A shunt coil in an RF match feeds two capacitors side by side, one fixed and one variable. Design the conductor that connects all three.

The fixed capacitor's terminal is the datum, with x to the right and y to the rear. Everything below ends at one level.

- Fixed capacitor: a downward face 10 mm across with an M4 thread, at (0, 0).
- Coil lead: 3 mm wire that comes up from below, at (−19, −8).
- Variable capacitor: a downward face with an M4 thread, at (−34, 33).

A U-shaped conductor, 12 mm wide with round ends, lies at the same level. The centre line of its left leg is x = −49, from y = 12 to 52; that of its right leg is x = −16.5, from y = 18 to 52. A crossbar joins them at y = 52. The coil puts up to 14 A × 17 Ω = 240 V between the two conductors, so keep them 3 mm apart.

The current is up to 14 A at 13.56 MHz. We build 80 machines a year, with one in each.

All three connections end at one level, so a flat strap reaches them without a bend. I cut it by laser from 1 mm copper sheet, 12 wide, and silver plate it because the current runs in the skin.

From the fixed capacitor it runs to the coil lead, on to a corner at (−34, 0), then straight back to the variable capacitor. The corner is needed. A direct run from the lead to the variable capacitor would pass 11.3 from the end of the U's right leg, centre to centre. Two half widths make 12, so the conductors would touch.

With the corner, the last run enters the U along x = −34. It clears the left leg by 15 − 12 = 3 mm and the right leg by 17.5 − 12 = 5.5. The play in the screw holes could take 0.25 off the 3 mm, so push the strap's rear end to the right before you tighten its screw.

The capacitors' holes are 4.5, for M4 screws with some play. The coil's hole is 3.15, close round the 3 mm wire for solder. The lead sits between the two capacitors, so its current divides there.

CAD program (build123d, mm):

```python
"""Load strap."""

from build123d import *

CLEAR = {2: 2.4, 2.5: 2.9, 3: 3.4, 4: 4.5, 5: 5.5, 6: 6.6, 8: 9}  # clearance holes
WIDTH = 590
HOOD_X = 416
AXIS_X = (HOOD_X + WIDTH) / 2
CAP_X = (AXIS_X - 34, AXIS_X + 34)
CAP_BACK = 320
CAP_END = 8
STRAP_T = 1
STRAP_W = 12
COIL_WIRE = 3
COIL_R = 15
SHUNT_PITCH, SHUNT_TURNS, SHUNT_Y = 8, 2.5, 275  # the shunt coil, 0.2 uH ahead of the variable capacitor and the fixed one, the padder
COIL_HOLE = COIL_WIRE + 0.15  # in the straps, for solder
PADDER_AT = (AXIS_X, 283)


def within(origin, seats):
    """The seats in the coordinates of a piece that stands at origin."""
    return [origin.inverse() * seat for seat in seats]


HOME = Location()
STATORS = [(x, CAP_BACK - CAP_END / 2) for x in CAP_X]
SHUNT_ENDS = [(CAP_X[0] - COIL_R, SHUNT_Y + SHUNT_PITCH * SHUNT_TURNS), (CAP_X[0] + COIL_R, SHUNT_Y)]  # the coil's leads: at the U-shaped conductor, at this strap
HIGH = (Align.CENTER, Align.CENTER, Align.MAX)
CUT = Mode.SUBTRACT


def drill(seats, d, depth=12, origin=HOME):
    """Holes from the seats into a piece that stands at origin."""
    with Locations(*within(origin, seats)):
        Cylinder(d / 2, depth, align=HIGH, mode=CUT)


nodes = [PADDER_AT, SHUNT_ENDS[1], (CAP_X[0], PADDER_AT[1]), STATORS[0]]
holes = [CLEAR[4], COIL_HOLE, 0, CLEAR[4]]

points = [Vector(p) - Vector(nodes[0]) for p in nodes]
with BuildPart() as part:
    with BuildSketch():
        for a, b in zip(points, points[1:]):
            SlotCenterPoint((a + b) / 2, b, STRAP_W)
    extrude(amount=STRAP_T)
    for point, d in zip(points, holes):
        if d:
            drill([Pos(point.X, point.Y, STRAP_T)], d)

result = part.part
```
